A 2.7 kg computer stands on two of these on a bench, or hangs by them on a wall with its length upright, either end up. Across from the computer's mid-line, each fits a shoulder from 86.2 to 99.5 mm, which lies 1.2 mm above the tips of the bottom fins and has three M3 threads at 93.2 mm, 95 mm apart. The fin tips must stay 6 mm off the surface, the wall has M4 screws at 100 mm pitch, and nothing may reach beyond 130 mm from the mid-line or past the case's 226.5 mm length. Being set down hard puts 200 N on each; the rooms are dry, and 4,000 are needed a year.

A Z-section in 1.2 mm DC01 steel, zinc-plated, does both jobs. Its upper flange fills the 1.2 mm recess, so the 6 mm step is also the air gap under the fins. With the case bearing at the screw line, 5.7 mm inside the web, bending puts 200 x 5.7 / (221 x 1.2² / 6) = 21 MPa into the web.

Two opposite bends only 6 mm apart are awkward on a press brake. At 4,000 a year a progressive die can pierce, trim and bend the rail instead.

The foot reaches out to 117.75 mm. Its wall holes lie at 108.5 mm, 9 mm outside the case, where a screwdriver has room. There are three 4.5 mm holes at 100 mm pitch for the wall screws, two slots, and two keyholes that don't share that pitch. The rail is symmetrical end to end, so it hangs either way up and one part fits both sides.

CAD program (FreeCAD, mm):

```python
"""Rail."""

import FreeCAD as App
import Part
from FreeCAD import Vector

width = 199
side = width / 2
fix_x = 93.2
fix_pitch = 95
m3_clear = 3.4
lift, rail_t, rail_l, rail_span, rail_in, rail_corner = 6, 1.2, 221, 235.5, 86.5, 2
rail_r = 0.6  # inside the bends
wall_hole, wall_x_holes, wall_pitch = 4.5, 108.5, 100
slot_y, slot_l, key_y, key_l, key_d = 42.3, 20, 73.3, 18, 10


def edge_at(shape, x, z, y=0):
    """Selects the edge with its middle at x, y, z."""
    point = Vector(x, y, z)
    return min(shape.Edges, key=lambda e: e.CenterOfMass.distanceToPoint(point))


top, web = lift + rail_t, side - rail_t


def hole(x, y, diameter):
    """Cutter for a round hole."""
    return Part.makeCylinder(diameter / 2, top, Vector(x, y, 0))


def slot(x, y, length):
    """Cutter for a slot along Y, as wide as a wall hole."""
    r = wall_hole / 2
    end = length / 2 - r
    a, b = Vector(x + r, y - end, 0), Vector(x + r, y + end, 0)
    c, d = Vector(x - r, y + end, 0), Vector(x - r, y - end, 0)
    outline = [
        Part.LineSegment(a, b),
        Part.Arc(b, Vector(x, y + length / 2, 0), c),
        Part.LineSegment(c, d),
        Part.Arc(d, Vector(x, y - length / 2, 0), a),
    ]
    wire = Part.Wire([curve.toShape() for curve in outline])
    return Part.Face(wire).extrude(Vector(0, 0, top))


profile = [(rail_in, lift), (web, lift), (web, 0), (rail_span / 2, 0),
           (rail_span / 2, rail_t), (side, rail_t), (side, top), (rail_in, top)]
points = [Vector(x, -rail_l / 2, z) for x, z in profile]
part = Part.Face(Part.makePolygon(points + points[:1])).extrude(Vector(0, rail_l, 0))
part = part.makeFillet(rail_r, [edge_at(part, web, lift), edge_at(part, side, rail_t)])
part = part.makeFillet(rail_r + rail_t, [edge_at(part, web, 0), edge_at(part, side, top)])
corners = [
    edge_at(part, x, z, y)
    for x, z in ((rail_in, lift + rail_t / 2), (rail_span / 2, rail_t / 2))
    for y in (-rail_l / 2, rail_l / 2)
]
part = part.makeFillet(rail_corner, corners)

# Round holes, slots and keyholes for M4 wall screws.
cutters = [hole(wall_x_holes, y, wall_hole) for y in (-wall_pitch, 0, wall_pitch)]
cutters += [slot(wall_x_holes, y, slot_l) for y in (-slot_y, slot_y)]
for y in (-key_y, key_y):
    cutters.append(slot(wall_x_holes, y, key_l))
    # Turned so that the seam of the cylinder falls inside the slot.
    cutters.append(
        hole(wall_x_holes, y, key_d).rotated(Vector(wall_x_holes, y, 0), Vector(0, 0, 1), 90)
    )
cutters += [hole(fix_x, y, m3_clear) for y in (-fix_pitch, 0, fix_pitch)]

result = part.cut(cutters)
Part.show(result)
```
